Four M3 screws in a school robot end in bare thread, and vibration may work them loose. Give each a stop that a pupil can fit with two fingers. The same piece must suit both places, so we need 12,000 a year.

At the two front pivots, 9.1 mm of thread stands out behind a flat wooden plate, with a board 4 mm above the screw's axis and free space on the other sides.

At the two cranks, 6.4 mm stands out behind a plastic arm. Take the motor shaft's axis as datum: the screw circles it at 8 mm radius. A board passes 11.25 mm from that axis, and the shaft's plastic barrel has a radius of about 4.2 mm. The stop may touch neither. It turns at about 70 rpm, near hanging wires, so it should have no hard edges. It carries no other load.

A nut would need a spanner and has hard corners, so I use a piece of soft tube. Clear silicone tube, 4 mm outside and 2.5 inside, is stock; it only has to be cut to length.

The bore is 0.5 mm smaller than the M3 thread, so it stretches on by hand and grips. If the screw starts to back out, it draws the sleeve against the plate or arm behind it, and the sleeve drags on the thread. How well that holds over time has to be tried.

At the crank, the tube reaches 8 + 2 = 10 mm from the shaft's axis. That leaves 1.25 mm to the board, or about 1 mm once it is stretched. On the inner side it clears the barrel by some 1.8 mm.

A length of 6 mm covers nearly all of the 6.4 mm at the crank. At the front pivots about 3 mm of thread stays bare, which I accept in order to keep one length.

CAD program (build123d, mm):

```python
"""Sleeve. The z axis is its own axis, not the motor shaft's, and one end lies at z = 0."""

from build123d import *

SLEEVE_D = 4  # soft tube, drawn as cut; it stretches over the thread
SLEEVE_BORE = 2.5
SLEEVE_L = 6

with BuildPart() as sleeve:
    with BuildSketch():
        Circle(SLEEVE_D / 2)
        Circle(SLEEVE_BORE / 2, mode=Mode.SUBTRACT)
    extrude(amount=SLEEVE_L)

result = sleeve.part
```
